Under the steel lid of a power module we want an insulating layer above the main transformer and the bus bars, as a second barrier if the lid is dented or something works loose. It also has to close a window in the lid. It is glued to the lid's underside, which is flat there.

Measured from the module's left side (x) and front (y), in mm: the parts to be covered span x=88–150 and y=219–296. The window is 9.5 × 17.5, centred at (117,280). A 3 mm test hole at (117,256) must stay open. Keep clear of the heat sink up to x=69, the vents up to y=189, the right-hand rim from x=158 and the rear flange from y=307.

The air inside is warm and dry. Flame resistance is required. One per module, 40,000 a year.

A flat film is enough, since the lid carries it. I choose flame-retardant polycarbonate, 0.5 mm thick: stiff enough to bridge the 9.5 mm window and to be laid in place without creasing. A steel-rule die cuts it, cheap to make for a plain outline.

The sheet runs from x=80 to 155 and from y=195 to 300, so it is 75 × 105 mm. It overlaps the parts below by at least 4 mm on every side and keeps 3 mm or more from the rim, vents, heat sink and flange.

The test hole is 4 mm against the lid's 3 mm, so the film may lie half a millimetre off and still not cover it. Corners are rounded at 2 mm, because sharp ones lift first.

The model, in CadQuery:

```python
"""Cover liner."""

import cadquery as cq

PROBE_AT = (117, 256)
LINER, LINER_T = (80, 155, 195, 300), 0.5

x0, x1, y0, y1 = LINER
holes = [PROBE_AT]
d = 4

result = (
    cq.Workplane("XY")
    .box(x1 - x0, y1 - y0, LINER_T, centered=False)
    .translate((x0, y0, 0))
    .edges("|Z")
    .fillet(2)
    .cut(cq.Workplane("XY").pushPoints(holes).circle(d / 2).extrude(LINER_T))
)
```
